An underwater hinge must rest against its stop, yet give way when water pushes it. Please design the spring that returns it.

Datum: the hinge axis. A fixed spigot of 7 mm diameter lies on it, free for 8 mm of its length. Two pegs, 4 mm in diameter, stand parallel to the axis at 20 mm from it, one on each half of the hinge. Seen along the axis they are 132° apart at the stop, and 92° when the hinge is fully folded. The spring may bear on them in two planes about 6 mm apart.

At the stop it should give about 35 N mm, and when folded no more than 80 N mm, so that the water can still fold it. It cycles with every stroke in chlorinated water. 120 a year.

The torque may only double over 40° of fold, so the spring has to be soft, with some wind-up at the stop. A torsion coil on the spigot fits the space.

I choose 1 mm wire of 301 spring steel, for the wet, and about 5¼ turns at 9 mm mean diameter. With the legs' share that is some 5.8 turns: 190,000 × 1⁴ / (64 × 9 × 5.8) = 57 N mm per radian, or 1 N mm per degree. A wind-up of 35° at the stop gives 35 N mm, and the full fold 75 N mm. The wire then bends to 32 × 75 / π = 760 MPa.

Inside, the fitted coil is 8 mm wide. It tightens by about 0.2 mm when folded, and stays clear of the 7 mm spigot. The turns are pitched at 1.2 mm so that they don't rub, which puts the legs 6.3 mm apart. Each leg is 23 mm long and touches its peg after 18.7 mm.

The part in CadQuery (millimetres):

```python
"""Elbow spring, drawn as it sits at the stop, already wound up by 35 degrees.

Coil it with 35 degrees less wrap than drawn: free, it has 5.15 turns at 9.2 mean diameter, and its legs point 126 degrees apart instead of 91.
"""

from math import acos, cos, degrees, radians, sin
import cadquery as cq

LONG_ANGLE = 43
PETAL_TILT = 5
SPRING_WIRE = 1
SPRING_R = 4.5
SPRING_TURNS = 5
SPRING_PITCH = 1.2
SPRING_LEG = 23
SPRING_PEG_AT = 20
SPRING_PEG_D = 4


def polar(r, angle):
    return r * cos(radians(angle)), r * sin(radians(angle))


SPRING_LEAN = degrees(acos(-(SPRING_R + SPRING_WIRE / 2 + SPRING_PEG_D / 2) / SPRING_PEG_AT)) - 90
SPRING_WRAP = 360 * SPRING_TURNS + LONG_ANGLE + PETAL_TILT + 2 * SPRING_LEAN
SPRING_L = SPRING_PITCH * SPRING_WRAP / 360

coil = cq.Wire.makeHelix(SPRING_PITCH, SPRING_L, SPRING_R).Edges()[0]
start, end = coil.startPoint(), coil.endPoint()
lead = cq.Edge.makeLine(start - cq.Vector(0, SPRING_LEG, 0), start)
tail = cq.Edge.makeLine(end, end + cq.Vector(*polar(SPRING_LEG, SPRING_WRAP + 90)))
wire = cq.Wire.assembleEdges([lead, coil, tail])

spring = (
    cq.Workplane("ZX", origin=(SPRING_R, -SPRING_LEG, 0))
    .circle(SPRING_WIRE / 2)
    .sweep(wire, transition="transformed")
)

result = spring
```
